- Sliding finger that presses a grooved pad against a wafer's rim.
- Datum: pad axis, z = 0 at the pad's top face, y to the rear, x outward.
- Pad: 16 mm diameter, hanging down, with a 7 mm spigot 2 high and an M4 thread. The wafer lies at z = −13.
- Guide carriage: its face looks outward at x = 8, centred at y = 82.4, z = 7. It is 17 high, with M2 threads 12 apart in height and 13 along. Pad height must hold within 0.03 mm.
- Fixed stop post: 7 mm diameter at (9.5, 101.4). Travel 13 mm forward from there.
- Spring, 4.6 mm diameter: pushes rearward at x = 18.5, y = 95.4, z = 7, and needs a 3 mm pin inside it.
- Air piston: pushes forward at x = 11.5, y = 123.4, z = 4, with 11 N.
- Room: the carriage and tail run in an arm's channel, with its floor at z = −6, its lid at z = 19 and its outer wall at x = 23. The spring's fixed seat reaches in to x = 14.5, from y = 53.4 to 80.4.
- Wafer force: 4.8 N forward, 6.6 N outward.
- Yearly need: 60.

The outward 6.6 N acts about 71 mm ahead of the carriage body, so sideways stiffness sizes the blade. It is 12 mm high and 5.5 thick at its thinnest, widening towards the tip. Taken as 5.5 throughout, it bends 6.6 × 71.5³ / (3 × 71,700 × 166) = 0.07 mm. I mill it from 7075 for strong seats under the small screw heads and around the pin, and anodise it.

A shoulder 2 mm wide lies under the carriage's lower edge. It sets the pad's height and pitch, so the four M2 screws only clamp.

The tail is 21 mm high and reaches outward to take the spring and the piston. A notch 20 mm long around the 7 mm post gives exactly 13 mm of travel and ends both strokes. The spring's pin is pressed into the tail.

At the tip the underside is cut away for the pad. A 2.3 mm recess takes the spigot, and a countersunk M4 holds it from above. A 4 mm cross hole goes through the blade.

The part in OpenSCAD (millimetres):

```openscad
// Right finger. Origin on the pad's axis, in its seat.

$fn = 96;
eps = 0.01;

CLEAR_2 = 2.4;
CLEAR_3 = 3.4;
CLEAR_4 = 4.5;
COUNTERBORE_2 = 4.4;
SINK_2 = 1.5;  // depth of the counterbore
COUNTERSINK_4 = 8.96;  // ISO 10642
PRESS_FIT = 0.02;  // a pin's seat is reamed so much under size
R6 = 3.2;
AXIS_Z = 202;
OPENING = 10;  // a finger opens 10 from the wafer, and with no wafer closes 3 further
PRELOAD = 3;
STROKE = OPENING + PRELOAD;
WAFER_D = 300;  // SEMI M1: +-0.2, which moves the gripping place by +-0.32; the rim is rounded
WAFER_T = 0.775;
PAD_D = 16;
GROOVE = 2;
PAD_SPIGOT_D = 7;
PAD_RECESS = 2.3;
PAD_Z = AXIS_Z + 13;  // the pads' top faces
PAD_CIRCLE = WAFER_D / 2 + PAD_D / 2 - GROOVE + WAFER_T / 2 * (sqrt(2) - 1);  // a round rim in a 90 degree groove
REAR_PAD = [119, -83];
WAFER_Y = REAR_PAD[1] - round(10 * sqrt(pow(PAD_CIRCLE, 2) - pow(REAR_PAD[0], 2))) / 10;
TIP_X = 126;
TIP_Y = WAFER_Y - round(10 * sqrt(pow(PAD_CIRCLE, 2) - pow(TIP_X, 2))) / 10 + PRELOAD;
CHANNEL_X = 126;
GUIDE_Z = 222;
CARRIAGE = [17, 8];  // MGN7H
CARRIAGE_Y = -191;
CARRIAGE_HOLES = [12, 13];
SHOULDER_W = 2;
SHOULDER_Z = GUIDE_Z - CARRIAGE[0] / 2;
STOP = [135.5, -172];
STOP_D = 7;
FINGER_X = CHANNEL_X + CARRIAGE[1];
FINGER_T = 5.5;
FINGER_Z = [210, 222];
TAIL_Z = 231;
TIP_R = 7.5;
TAIL_Y = -150;
SPRING_Y = -178;
STEP_Y = -207.5;
KNEE_Y = -226;
FINGER_HOLE = [-240, 4];  // y, diameter
SPRING_X = 144.5;
PIN_SEAT = 10;
SIDES = [-1, 1];

// rotations that turn +z to the way a drilled face looks
UP = [0, 0, 0];
DOWN = [180, 0, 0];
RIGHT = [0, 90, 0];
BACK = [-90, 0, 0];

flank = FINGER_X + FINGER_T;
lug = SPRING_X + 3;
notch = STOP[0] + STOP_D / 2 + 0.5;
shut = STOP[1] - STOP_D / 2;  // the notch's ends meet the stop post
wide = STOP[1] + STOP_D / 2 + STROKE;
low = FINGER_Z[0] - PAD_Z;
top = FINGER_Z[1] - PAD_Z;
bend = STEP_Y - 2;  // the blade leans inward from here to the knee
lean = 4;
tip_back = 2;  // the blade's inner edge meets the tip so far inward of its axis
tip_fillet = 8;

function unit(v) = v / norm(v);

// points of an arc of radius r in the corner p, whose sides run along a and b
function turn(p, a, b, r, steps = 20) =
    let (half = acos(a * b) / 2,
         centre = p + unit(a + b) * r / sin(half),
         first = p + a * r / tan(half) - centre,
         start = atan2(first[1], first[0]),
         sweep = -sign(cross(a, b)) * (180 - 2 * half))
    [for (i = [0:steps])
        centre + r * [cos(start + sweep * i / steps), sin(start + sweep * i / steps)]];

function xy(c) = [c[0], c[1]];

// A polygon through corners [x, y] or [x, y, radius].
module outline(corners) {
    n = len(corners);
    polygon([for (k = [0:n - 1])
        let (c = corners[k],
             p = xy(c),
             a = unit(xy(corners[(k + n - 1) % n]) - p),
             b = unit(xy(corners[(k + 1) % n]) - p))
        each (len(c) > 2 ? turn(p, a, b, c[2]) : [p])]);
}

module pocket(x0, x1, y0, y1, z0, z1) {
    translate([x0, y0, z0])
        cube([x1 - x0, y1 - y0, z1 - z0]);
}

// A hole into the face that looks along way.
module drilled(p, way, d, depth) {
    translate(p) rotate(way) translate([0, 0, -depth])
        cylinder(d = d, h = depth + eps);
}

// A 90 degree mouth of diameter d.
module coned(p, way, d) {
    translate(p) rotate(way) translate([0, 0, -d / 2])
        cylinder(r1 = 0, r2 = d / 2 + eps, h = d / 2 + eps);
}

// The recess for the pad's spigot under the finger, and the screw's hole from the top.
module pad_seat() {
    drilled([0, 0, top], UP, CLEAR_4, top);
    coned([0, 0, top], UP, COUNTERSINK_4);
    drilled([0, 0, 0], DOWN, PAD_SPIGOT_D, PAD_RECESS);
}

module from_tip() {
    translate([-TIP_X, -TIP_Y, 0]) children();
}

module blade(step = 0) {
    from_tip() outline([
        [FINGER_X - step, bend + (KNEE_Y - bend) * step / lean, 6],
        [FINGER_X - step, shut],
        [notch, shut, R6],
        [notch, wide, R6],
        [FINGER_X - 1, wide],
        [FINGER_X - 1, TAIL_Y, 1],
        [lug, TAIL_Y, 1],
        [lug, SPRING_Y],
        [flank, SPRING_Y, R6],
        [flank, STEP_Y - 4, 40],
        [TIP_X + TIP_R, TIP_Y],
        [TIP_X - tip_back, TIP_Y],
        [FINGER_X - lean, KNEE_Y, 20]
    ]);
}

// The fillet between the round tip and the blade's inner edge.
module tip_web() {
    edge = [-tip_back, 0];
    along = unit([FINGER_X - lean - TIP_X, KNEE_Y - TIP_Y] - edge);
    out = [-along[1], along[0]];
    off = edge * out + tip_fillet;
    centre = out * off + along * sqrt(pow(TIP_R + tip_fillet, 2) - pow(off, 2));
    difference() {
        polygon([[0, 0], centre, centre - out * tip_fillet]);
        translate(centre) circle(tip_fillet);
    }
}

module plan() {
    blade();
    circle(TIP_R);
    tip_web();
}

difference() {
    union() {
        translate([0, 0, low])
            linear_extrude(height = TAIL_Z - FINGER_Z[0]) plan();
        translate([0, 0, low])
            linear_extrude(height = SHOULDER_Z - FINGER_Z[0]) blade(SHOULDER_W);
    }
    pocket(-2 * TIP_R, 3 * TIP_R, -2 * TIP_R, STEP_Y - TIP_Y, top, TAIL_Z - PAD_Z + eps);
    pocket(-2 * TIP_R, 2 * TIP_R, -2 * TIP_R, PAD_D / 2 + 4, low - eps, 0);  // room for the pad
    pad_seat();
    from_tip() {
        for (i = SIDES, j = SIDES) {
            screw = [flank, CARRIAGE_Y + i * CARRIAGE_HOLES[1] / 2, GUIDE_Z - PAD_Z + j * CARRIAGE_HOLES[0] / 2];
            drilled(screw, RIGHT, CLEAR_2, FINGER_T + eps);
            drilled(screw, RIGHT, COUNTERBORE_2, SINK_2);
        }
        drilled([flank, FINGER_HOLE[0], (low + top) / 2], RIGHT, FINGER_HOLE[1], 2 * TIP_R);
        // the spring pin's seat, relieved from behind
        drilled([SPRING_X, TAIL_Y, GUIDE_Z - PAD_Z], BACK, 3 - PRESS_FIT, TAIL_Y - SPRING_Y + eps);
        drilled([SPRING_X, TAIL_Y, GUIDE_Z - PAD_Z], BACK, CLEAR_3, TAIL_Y - SPRING_Y - PIN_SEAT - 2);
    }
}
```
